Two long filter panels in each pool robot need a filtering sheet that stops grit of 0.25 mm, which makes 120,000 sheets a year. A plastic frame, 193.4 x 170.6 mm outside and 3 mm thick, is moulded onto one face of the sheet. Its openings begin 9 mm inside the outer edge, and its bars, 3 mm wide, divide them into fields of up to 42 x 54 mm. The frame's plastic has to close round the sheet's edge. When the filter clogs, water presses with up to 4 kPa and pushes the sheet away from the bars. Owners rinse it with a hose, and the water is chlorinated.

Openings of 200 micrometres stop the specified grit with some margin. Woven polyester has them in an even pattern, and molten plastic can soak into the weave, which gives the frame its hold. A thickness of 0.3 mm keeps the sheet flexible for rinsing.

It is a plain rectangle of 183.4 x 160.6 mm, cut from the roll on a steel-rule die. Its edge lies 5 mm inside the frame's edge, so plastic closes round it and no threads stick out. The other 4 mm, up to the openings, are bonded all round.

A clogged field carries 0.004 x 42 x 54 = 9 N. Over its 192 mm border that is about 0.05 N per millimetre, a light load for the bond.

The part in CadQuery (millimetres):

```python
"""Long filter mesh."""

import cadquery as cq

BASKET_FOOT = (102, 50)
BASKET_WALL = 2
PANEL_T, PANEL_H, MESH_T, MESH_INSET = 3, 170.6, 0.3, 5

wall = 0
half = BASKET_FOOT[wall] - BASKET_WALL - PANEL_T - 0.3 - MESH_INSET

cloth = (
    cq.Workplane("XY", origin=(0, MESH_INSET, 0))
    .box(2 * half, PANEL_H - 2 * MESH_INSET, MESH_T, centered=(True, False, False))
)

result = cloth
```
